Two of these members join the left and right landing legs of a drone and carry its batteries. The legs' centrelines are 288.2 mm apart at this height; on each sits a socket of 14.4 mm bore, which begins 12.5 mm from the centreline and has a level 3 mm cross bolt at 27 mm. Two rails rest on the member 78 mm either side of its middle, each held by a 20 mm long clamp of 14.1 mm bore, and press down with 130 N apiece in a 3 g landing. It works outdoors, and we need 240 a year.

Sockets and clamps call for a round member of 14 mm, so stock tube only needs sawing and drilling. What remains to choose is the alloy, the wall and where to drill.

Each rail stands 66 mm inside a leg's centreline. The bending is 130 N × 66 mm = 8.6 N m, which a 2 mm wall carries at 43 MPa. 6061-T6 yields near 275 MPa. A 1 mm wall would still hold at about 70 MPa, but it would dent more easily under the clamps and cross bolts.

The highest bending lies between the rails, so that span stays undrilled. The only holes are 3.2 mm, 117.1 mm from the middle, inside the sockets. The tube is 262.2 mm long. Each end stops 13 mm from the leg's centreline, half a millimetre short of the socket's floor, so that the bolts and not the ends set the width.

The part in CadQuery (millimetres):

```python
"""Upper brace."""

import math
import cadquery as cq

LEG_SPLAY = 8
SKID_X = 185
FOOT_D = 38
SKID_Z = FOOT_D / 2
BRACE_D, BRACE_WALL, BRACE_Z, BRACE_GAP = 14, 2, (161, 310), 13
TEE_BOLT_X = 27


def tan(a):
    return math.tan(math.radians(a))


def leg_x(z):
    return SKID_X - (z - SKID_Z) * tan(LEG_SPLAY)


def brace_half(level):
    return round(leg_x(BRACE_Z[level]) - BRACE_GAP, 1)


def brace_holes(level):
    """(x, z) of the through holes."""
    return [(s * (leg_x(BRACE_Z[level]) - TEE_BOLT_X), 0) for s in (-1, 1)]


level = 1

brace = (
    cq.Workplane("YZ")
    .circle(BRACE_D / 2)
    .circle(BRACE_D / 2 - BRACE_WALL)
    .extrude(brace_half(level), both=True)
)
holes = (
    cq.Workplane("XZ")
    .pushPoints(brace_holes(level))
    .circle(3.2 / 2)
    .extrude(BRACE_D, both=True)
)

result = brace.cut(holes)
```
